- A guard that closes the opening between a machine's end column and a panel that moves with the blank width.
- Datum: the column's left face, and the floor. The column is 100 mm wide.
- The moving panel's left edge stands at x = 560 mm for the narrowest blanks. For the widest, blanks reach left to x = 262 mm and nothing may stand in their way; the guard may then stick out past the column.
- M6 threads in the frame behind it: at x = 72 mm, 330 and 1,510 mm high, and at x = 150 mm, 1,510 mm high.
- Between frame and panel there are 9 mm, for spacers, guard and screw heads. The column's sheet cover, 2 mm thick, takes up part of this from the left face to x = 45 mm, and the guard slides over it.
- To cover: from 300 mm up to the beam, whose top is at 1,540 mm.
- One operator moves it by hand. 20 a year.

The guard only has to slide sideways, so it is one flat sheet with horizontal slots.

It starts at x = 50 mm, halfway across the column, and is 515 mm long. Its right edge at 565 mm overlaps the moving panel by 5 mm at the narrowest setting. For the widest blanks it slides 310 mm to the left, and the edge then stands at 255 mm, 7 mm clear of them.

The lower slot is 310 mm between its end centres. The upper one is 388 mm, because it runs on two screws 78 mm apart; these limit how far the sheet can tip. Both are 6.6 mm wide. That leaves 0.6 mm of play on the screws, and over 78 mm this lets the lower edge, 1,210 mm further down, swing about 9 mm sideways: more than the 5 mm of overlap or the 7 mm of clearance. So the sheet is pushed home against the ends of both slots before the screws are tightened.

At 1,235 mm high and 2 mm thick it weighs about 3.4 kg in 5052 aluminium. Steel would be nearly 10 kg, awkward to slide with one hand. With 2 mm spacers behind it and low screw heads in front, it fits the 9 mm. The outline and slots are one laser cut.

The model, in OpenSCAD:

```openscad
// Filler leaf.
//
// Closes the gap between the column and the moving panel; it is slid aside for wide blanks.
//
// Drawn flat, with y up. The origin is its lower left corner, which stands 50 mm from the
// column's left face and 300 mm above the floor.

$fn = 96;

eps = 0.01;

CLEARANCE_M6 = 6.6;
TUBE = 50;
SHEET = 2;
BEAM_Z = 1490;
BEAM_TOP = BEAM_Z + TUBE;
LEAF_X = 50;
LEAF_L = 515;
LEAF_Z = 300;
LEAF_TRAVEL = 310;
LEAF_SCREWS = [[72, LEAF_Z + 30], [72, BEAM_Z + 20], [150, BEAM_Z + 20]];
CORNER_R = 3;

// A sheet from the origin, with radius r on its corners.
module sheet(length, height, thickness, r) {
    linear_extrude(thickness)
        offset(r = r) offset(delta = -r)
            square([length, height]);
}

// A slot along x, with length between the centres of its ends; the origin is its left centre.
module slot(width, length, depth) {
    translate([0, 0, -eps])
        linear_extrude(depth + 2 * eps)
            hull()
                for (x = [0, length])
                    translate([x, 0]) circle(d = width);
}

module filler_leaf() {
    // The upper slot is longer, as it runs on two screws.
    more = [0, LEAF_SCREWS[2][0] - LEAF_SCREWS[1][0]];

    difference() {
        sheet(LEAF_L, BEAM_TOP - 5 - LEAF_Z, SHEET, CORNER_R);
        for (i = [0, 1])
            translate([LEAF_SCREWS[i][0] - LEAF_X, LEAF_SCREWS[i][1] - LEAF_Z, 0])
                slot(CLEARANCE_M6, LEAF_TRAVEL + more[i], SHEET);
    }
}

filler_leaf();
```
